- Turning half of a small suction fan: back plate, blades and hub. With a separate front shroud it should hold about 2.6 kPa while moving 2.7 l/s.
- Runs at 27,000 rpm, one way only (anticlockwise seen from the motor), for hours; room up to 40 °C, damp air.
- Datum: the motor's mounting face; distances run down the shaft.
- Shaft: 3 mm, knurled, ends at 12.5. Fixed ribs of the motor's mount come down to 3.7, and the heads of the motor's screws to 3.9.
- Shroud: its inner face is a cone from 13.5 at radius 15 to 10.5 at radius 29.5. It turns with this part and must be joined to it for good.
- Fixed neighbours leave a radius of 32 free. Air enters through an eye of radius 14.5 in the shroud.
- 50,000 a year.

Tip speed makes the pressure. A diameter of 60 leaves 2 mm to the neighbours and gives 85 m/s at 27,000 rpm; 2.6 kPa is then about 0.3 of density times speed squared, within reach of backward-curved blades.

There are nine, 1.2 thick, starting just outside the eye and sweeping back 52 degrees. The channel is 7 high at their start and 4 at the rim, which keeps its area near 690 to 770 mm², so the air isn't choked on its way out.

Rim stress is about 1,360 kg/m³ x 85² = 10 MPa, and PA6-GF30 carries that with room to spare. The back plate is 1.5 thick and clears the screw heads by 1.1. A hub 7.5 long, with a bore 0.03 under the shaft, is pressed onto the knurl.

With the shroud apart, blades and hub draw straight out of the mould. The blades stand past the cone, by 0.3 at their start and 0.5 at the rim, to sit in grooves of the shroud for welding.

With its shroud the wheel weighs about 14 g, and a centre of mass 0.05 off the axis would pull on the motor's bearings with 5.6 N, turning with the shaft. So after welding, each wheel is pressed onto its motor's shaft and balanced there to about 0.03 g mm (grade G6.3) by small cuts in back plate and shroud. Balanced beforehand, it would be out by 0.14 g mm again if the knurl took it just 0.01 off centre. The motor is screwed into its mount first, as the wheel hides the screws, and a small cutter reaches the back plate between the mount's ribs.

A centre of mass 0.05 off is 0.7 g mm, which takes 26 mg or 19 mm³ at radius 27: half from the back plate and half from the shroud, each 0.5 deep over 19 mm². That leaves 1 of the back plate's 1.5. The shroud's designer is asked to allow cuts 0.5 deep in its outer face near the rim.

The model, in build123d:

```python
"""Impeller. z points up the shaft, and the motor's mounting face lies at z = 58."""

import math
from build123d import *

WALL, DRAFT = 2, 1
SPLIT_Z = 37  # underside of the fixed lid in front of the shroud
LID_TOP_Z = SPLIT_Z + WALL
EYE_D = 25.6
MAZE_T, MAZE_GAP, MAZE_END = 1.3, 0.35, 0.8  # two collars of the lid and two rings of the shroud run in each other
IMPELLER_D, BLADES, BLADE_T, BACK_Z, BACK_T, IMPELLER_HUB_Z = 60, 9, 1.2, 51.5, 1.5, 45.5
SHROUD_EYE_Z = 44.5
SHROUD_RIM_Z = 47.5
SHROUD_EYE_D, SHROUD_FOOT_Z = EYE_D + 2 * (MAZE_T + MAZE_GAP), LID_TOP_Z + MAZE_END
FAN_SHAFT_D = 3


def drafted(sketch, z0, z1, angle=DRAFT):
    """The sketch at z0, narrowing by the draft angle toward z1."""
    solid = Solid.extrude_taper(sketch.face(), (0, 0, abs(z1 - z0)), angle)
    return Pos(0, 0, z0) * (solid if solid.center().Z * (z1 - z0) > 0 else solid.mirror(Plane.XY))


def turned(*points):
    """A solid of revolution about z through (radius, height) points."""
    with BuildPart() as part:
        with BuildSketch(Plane.XZ):
            with BuildLine():
                Polyline(*points, close=True)
            make_face()
        revolve(axis=Axis.Z)
    return part.part


def blades():
    """Backward-curved blades; their lower edges lie in grooves of the shroud"""
    polar = lambda r, a: (r * math.cos(math.radians(a)), r * math.sin(math.radians(a)))
    r0, r1 = SHROUD_EYE_D / 2 + 1.8, IMPELLER_D / 2 - 1.3
    with BuildSketch() as blade:
        SlotArc(Edge.make_three_point_arc(polar(r0, 0), polar((r0 + r1) / 2, -29), polar(r1, -52)), BLADE_T)
    with BuildPart() as ring:
        with PolarLocations(0, BLADES):
            add(drafted(offset(blade.sketch, 0.08, mode=Mode.PRIVATE), BACK_Z + 0.5, SHROUD_EYE_Z - 1, 0.6))
        add(turned((0, SHROUD_FOOT_Z), (IMPELLER_D / 2, SHROUD_FOOT_Z), (IMPELLER_D / 2, SHROUD_RIM_Z - 0.4), (SHROUD_EYE_D / 2, SHROUD_EYE_Z - 0.4), (0, SHROUD_EYE_Z - 0.4)), mode=Mode.SUBTRACT)
    return ring.part


top = BACK_Z + BACK_T
with BuildPart() as impeller:  # the balancing cuts, up to 0.5 deep in the back plate, aren't drawn
    add(turned((FAN_SHAFT_D / 2 - 0.015, IMPELLER_HUB_Z), (3, IMPELLER_HUB_Z), (3.5, BACK_Z - 1.5), (5.5, BACK_Z), (IMPELLER_D / 2 - 0.03, BACK_Z), (IMPELLER_D / 2, top),
               (FAN_SHAFT_D / 2 + 0.4, top), (FAN_SHAFT_D / 2 - 0.015, top - 0.5)))
    add(blades())

result = impeller.part
```
